The beam carries the horizontal rail of a needle positioner.

Origin: middle of the rail's seat; y runs to the back, z up. Rail: 12 mm wide, 548 long, 22 M3 screws at 25 mm pitch. Its carriage clears the seat by 2.9 mm. Two uprights meet the beam's back at y = 10, with M5 threads at x = ±185, z = -18 and 15.

Also to be held:
- drive plates on the back: M4 at x = ±256 and ±280, z = -16 and 14
- end buffers on the front: M3 at x = ±279, z = -10
- a belt guard on the back: M3 at x = 0 and ±220, z = 17
- a sensor strip below and a guard lip above: M3 at x = ±80 and ±240

The moving head weighs 0.9 kg, its centre 50 mm ahead of the seat, and travels to x = ±251. The needle is 186 mm ahead and should sink under 0.05 mm from beam twist. Length available: 590 mm. 150 a year.

Twist midway between the uprights is the critical case. The head applies 9 N × 50 mm = 450 N mm, shared by two lengths of 185 mm. A section of 10 × 52 mm has a torsion constant of about 15,200 mm⁴, so aluminium twists 225 × 185/(26,000 × 15,200) = 1.05 × 10⁻⁴ rad. At 186 mm that is 0.020 mm.

The beam is milled from 6061 bar, 586 mm long. Below the rail's seat the face stands 1.5 mm proud. This shoulder, cut in the same set-up, aligns the rail along its whole length and still leaves 1.4 mm under the carriage.

The M5 screws go in from the front. Their counterbores end 5 mm below the rail's seat, so the heads lie flush with it and the carriage passes over them.

Rail, buffer, guard and drive-plate holes are threaded right through. Strip and lip screws enter the lower and upper edges, in the middle of the 10 mm thickness.

CAD program (OpenSCAD, mm):

```openscad
// Beam. Origin in the middle of the rail's seat.

$fn = 96;

PLATE = 10;  // frame plates
PITCH_M3 = 0.5;
CLEAR_M5 = 5.5;
SINK_M5 = 10;
RAIL_12_W = 12;
RAIL_12_PITCH = 25;
BUFFER_D = 10;
BEAM_L = 586;
BEAM_LOW = -28;
BEAM_HIGH = 24;
SHOULDER = 1.5;
X_RAIL_L = 548;
UPRIGHT_X = 185;
BEAM_SCREW_Z = [-18, 15];
END_SCREW_X = [256, 280];
END_SCREW_Z = [-16, 14];
X_BUFFER_Z = -10;  // the buffers stand on the beam's shoulder, where they meet the block's flank beside its channel
GUARD_SCREW_X = [-220, 0, 220];
GUARD_SCREW_Z = 17;
STRIP_SCREW_X = [-240, -80, 80, 240];

// rotations that turn +z to the side a hole opens on
UP = [0, 0, 0];
DOWN = [180, 0, 0];
FRONT = [90, 0, 0];
BACK = [-90, 0, 0];

eps = 0.01;

module block(x, y, z) {
    translate([x[0], y[0], z[0]])
        cube([x[1] - x[0], y[1] - y[0], z[1] - z[0]]);
}

module drill(spots, out, d, depth) {
    for (p = spots)
        translate(p) rotate(out) translate([0, 0, -depth])
            cylinder(d = d, h = depth + eps);
}

// A blind M3 thread, drilled three pitches deeper.
module tap_m3(spots, out, depth) {
    drill(spots, out, 3, depth);
    drill(spots, out, 3 - PITCH_M3, depth + 3 * PITCH_M3);
}

module counterbore_m5(spots, out, depth, sink) {
    drill(spots, out, CLEAR_M5, depth);
    drill(spots, out, SINK_M5, sink);
}

function rail_holes(pitch, length) =
    let (count = floor((length - 10) / pitch) + 1)
    [for (k = [0 : count - 1]) (k - (count - 1) / 2) * pitch];

BEAM_SPOTS = [for (s = [-1, 1], z = BEAM_SCREW_Z) [s * UPRIGHT_X, -SHOULDER, z]];
END_SPOTS = [for (s = [-1, 1], x = END_SCREW_X, z = END_SCREW_Z) [s * x, PLATE, z]];
X_RAIL_SPOTS = [for (x = rail_holes(RAIL_12_PITCH, X_RAIL_L)) [x, 0, 0]];
X_BUFFER_SPOTS = [for (s = [-1, 1]) [s * (X_RAIL_L + BUFFER_D) / 2, -SHOULDER, X_BUFFER_Z]];
STRIP_SPOTS = [for (x = STRIP_SCREW_X) [x, PLATE / 2, BEAM_LOW]];
GUARD_SPOTS = [for (x = GUARD_SCREW_X) [x, PLATE, GUARD_SCREW_Z]];
LIP_SPOTS = [for (x = STRIP_SCREW_X) [x, PLATE / 2, BEAM_HIGH]];

half = BEAM_L / 2;

difference() {
    union() {
        block([-half, half], [0, PLATE], [BEAM_LOW, BEAM_HIGH]);
        block([-half, half], [-SHOULDER, PLATE], [BEAM_LOW, -RAIL_12_W / 2]);
    }
    drill(X_RAIL_SPOTS, FRONT, 3, PLATE + eps);
    drill(X_BUFFER_SPOTS, FRONT, 3, PLATE + SHOULDER + eps);
    drill(GUARD_SPOTS, BACK, 3, PLATE + eps);
    drill(END_SPOTS, BACK, 4, PLATE + SHOULDER + eps);
    counterbore_m5(BEAM_SPOTS, FRONT, PLATE + SHOULDER + eps, 5 + SHOULDER);
    tap_m3(STRIP_SPOTS, DOWN, 6);
    tap_m3(LIP_SPOTS, UP, 6);
}
```
